We need the cover for a toy's battery bay, on the underside. A child must not open it without a tool.

Measure x aft from the rear axle and z up from the floor, in mm. The opening runs from x −45.0 to 0.8 and y ±27.4, and the outer face is at z 3.6. In its front edge are two windows at y ±14, each 6.2 wide and 1.8 deep, with a ledge whose top is at z 4.9. Behind the opening, at x 2.3, the underside steps up to z 7. A recess 11.2 wide runs through this step and on aft, with its roof at z 8.4; it is open at the sloping stern, which its roof meets at x 15.8. A threaded insert sits in that roof at x 9.5. It takes a captive M2.5 × 8 screw with a head 4.5 across and 1.7 high. The shank is waisted to 1.9 for 4 mm under the head, and a retaining washer 4.5 across and 0.3 thick keeps the screw in the door; the roof has a pocket for the washer, 5.2 across and 0.3 deep.

The cells hang down to z 5.25. Their springs push sideways, so the part carries only 70 g of cells and the shock of a drop. Yearly need: 200,000.

One screw at the rear means that the front has to hook in. Two tabs, 5.6 mm wide and 1.1 thick, reach about 1.4 mm over the ledges; the door tilts in and swings shut.

The plate is 45.4 by 54.2 mm, about 0.2 mm clear all round. It is 1.5 mm thick, because the cells leave only 1.65 mm above the outer face.

The insert lies higher than the plate, so a tongue 10 mm wide and 2.2 thick steps up to the recess's roof. Two gussets stiffen the step, where a drop would bend it. The screw's head seats at z 6.2 and ends at 4.5, so it stands 2.5 mm out of the underside round it, but stays 0.9 mm inside the level of the plate's outer face and does not scrape the floor.

It is an ABS moulding. Tabs and tongue are formed by a stepped parting line, without slides.

The model, in CadQuery:

```python
"""Battery door. Two tabs hook in at the front; a raised tongue with two gussets takes the screw."""

import math
import cadquery as cq

DRAFT = 1.0
BAY_FLOOR = 3.6
REAR_FLOOR = 7
BAY = (-44.7, 0.7)
BAY_Y = 27.2
DOOR_SCREW, DOOR_TABS, DOOR_SEAT, TONGUE = (9.5, 0), (-14, 14), 6.2, 5
DOOR_THREAD = (2.5, 8)


def across(points, half=60):
    """A side outline extruded through the whole width."""
    return cq.Workplane("XZ").polyline(points).close().extrude(half, both=True)


def pad(u0, u1, v0, v1, start, end, draft=DRAFT):
    """A rectangle extruded upward, narrowing from start to end by the draft."""
    return (
        cq.Workplane("XY", origin=((u0 + u1) / 2, (v0 + v1) / 2, start))
        .rect(u1 - u0, v1 - v0)
        .extrude(end - start, taper=draft)
    )


top, seat = BAY_FLOOR + 1.5, REAR_FLOOR + 1.4

# Door panel, its corners rounded to the same radius at both levels
length, width = BAY[1] - BAY[0], 2 * (BAY_Y - 0.1)
inset = (top - BAY_FLOOR) * math.tan(math.radians(DRAFT))
outer = cq.Sketch().rect(length, width).vertices().fillet(0.8)
inner = cq.Sketch().rect(length - 2 * inset, width - 2 * inset).vertices().fillet(0.8)
door = (
    cq.Workplane("XY", origin=((BAY[0] + BAY[1]) / 2 - 0.05, 0, BAY_FLOOR))
    .placeSketch(outer, inner.moved(cq.Location((0, 0, top - BAY_FLOOR))))
    .loft(ruled=True)
)

# Front tabs
tab = across(
    [
        (BAY[0] - 1.7, top - 0.1),
        (BAY[0] + 0.2, top - 0.1),
        (BAY[0] + 0.2, top - 0.5),
        (BAY[0] + 2, top - 0.5),
        (BAY[0] + 1.5, top + 1),
        (BAY[0] - 1.7, top + 1),
    ],
    2.8,
)
for y in DOOR_TABS:
    door = door.union(tab.translate((0, y, 0)))

# Raised tongue
tongue = across(
    [
        (BAY[1] - 1, BAY_FLOOR),
        (4.2, BAY_FLOOR),
        (5, DOOR_SEAT),
        (13, DOOR_SEAT),
        (13, seat),
        (3.1, seat),
        (2.1, top),
        (BAY[1] - 1, top),
    ],
    TONGUE,
)
door = door.union(tongue)

# Gussets
gusset = across(
    [(-4, top - 0.1), (3.5, top - 0.1), (3.5, seat - 0.1), (1.5, seat - 0.1)]
).intersect(pad(-10, 10, TONGUE - 1.5, TONGUE - 0.1, top - 0.2, seat))
door = door.union(gusset).union(gusset.mirror("XZ"))

# Screw hole
door = door.cut(
    cq.Workplane("XY").center(*DOOR_SCREW).circle((DOOR_THREAD[0] + 0.2) / 2).extrude(12)
)

# Shallow recesses in the underside
for r in ((-38, -11, -9, 9), (-8, -2, -4, 4), (-40, -32, 17, 23)):
    door = door.cut(pad(*r, BAY_FLOOR - 0.1, BAY_FLOOR + 0.25, draft=10))

result = door
```
